- We need 12 a year of a level member in a rotorcraft's landing cage. Each joins the inner and middle rings and takes the push of one landing leg.
- Positions are radii from the craft's centre line, all at one height.
- Both rings are 25.4 mm S235 tube, with centre lines at radius 140 and 530.
- From the inner ring, at the same azimuth, a 19.05 mm tube rises outward at 49°. From the middle ring, a 22.2 mm tube rises inward at 51°. The member must clear both.
- The leg's socket joins from below at radius 498.
- Load: 2.6 kN upward from the leg in a hard landing.
- Outdoors, in all weathers.

Bending decides this piece. The leg pushes 32 mm from the middle ring on a 390 mm span. Taken as simply supported, that gives 2,600 × 32 × 358 / 390 = 76 N m.

A 19.05 mm tube with a 2.4 mm wall has a section modulus of 466 mm³, so it sees 164 MPa against 235 MPa yield for S235. With a 1.2 mm wall the modulus drops to 283 mm³ and the stress rises to 270 MPa, which would bend it for good.

The tube is sawn and coped at both ends, then welded. Each cope has two parts, both round: one for the ring, and one along the axis of the tube that rises from the same joint, 19.3 mm in diameter at the inner ring and 22.5 mm at the middle ring. Each leaves 0.12 mm for the weld. A plain slot for the rising tube would not: its flat face would come that close to the round tube only at the top of the member, and down both sides the gap would open to between 3.5 and 4 mm, too wide for a sound weld on tube with a 1.2 mm wall. There is no hole in the tube, since the socket is welded on from below and the highly stressed place keeps its full section.

The model, in FreeCAD:

```python
"""Spoke. The origin is on the inner ring's centre line, at radius 140; x points outward and y up."""

import math
import FreeCAD as App
import Part
from FreeCAD import Vector

MID_RING = (530, 230)
EYE_RING = (140, 230)
MID_TUBE = (25.4, 1.2)
STRUT_TUBE = (22.225, 1.2)
RIB_TUBE = (19.05, 1.2)
SPOKE_TUBE = (19.05, 2.4)
WELD_GAP = 0.12
STRUT_TOP_R, RIB_TOP_R = 358, 324
CAGE_FLANGE_T = 2.66
FUNNEL_T = 1.21
FLOOR_Z = 448
CAGE_TOP = FLOOR_Z - FUNNEL_T - CAGE_FLANGE_T


def slope(a, b):
    return math.degrees(math.atan2(b[1] - a[1], b[0] - a[0]))


def fishmouth(tube, mate):
    """How far from the mate's axis a coped tube ends, and the radius of its cope."""
    r = mate[0] / 2 + WELD_GAP
    return round(math.sqrt(r * r - (tube[0] / 2 - tube[1] / 2) ** 2), 1), r


SPOKE_L = MID_RING[0] - EYE_RING[0]


def cut_copes(shape):
    """Cuts, at each end of a spoke, round copes for the ring and for the tube that rises from it."""
    beside = [(0, slope(EYE_RING, (RIB_TOP_R, CAGE_TOP)), RIB_TUBE), (SPOKE_L, slope(MID_RING, (STRUT_TOP_R, CAGE_TOP)), STRUT_TUBE)]
    for x, rise, tube in beside:
        joint = App.Placement(Vector(x, 0, 0), App.Rotation(Vector(0, 0, 1), rise))
        ring = Part.makeCylinder(fishmouth(SPOKE_TUBE, MID_TUBE)[1], 40, Vector(0, 0, -20))
        shape = shape.cut(ring.transformed(joint.toMatrix()))
        along = joint * App.Placement(Vector(0, 0, 0), App.Rotation(Vector(0, 1, 0), 90))  # along the rising tube's axis
        riser = Part.makeCylinder(tube[0] / 2 + WELD_GAP, 80)
        shape = shape.cut(riser.transformed(along.toMatrix()))
    return shape.removeSplitter()


start = fishmouth(SPOKE_TUBE, MID_TUBE)[0]
length = SPOKE_L - 2 * start
outer = Part.makeCylinder(SPOKE_TUBE[0] / 2, length, Vector(start, 0, 0), Vector(1, 0, 0))
bore = Part.makeCylinder(SPOKE_TUBE[0] / 2 - SPOKE_TUBE[1], length, Vector(start, 0, 0), Vector(1, 0, 0))
spoke = cut_copes(outer.cut(bore))

result = spoke
Part.show(result)
```
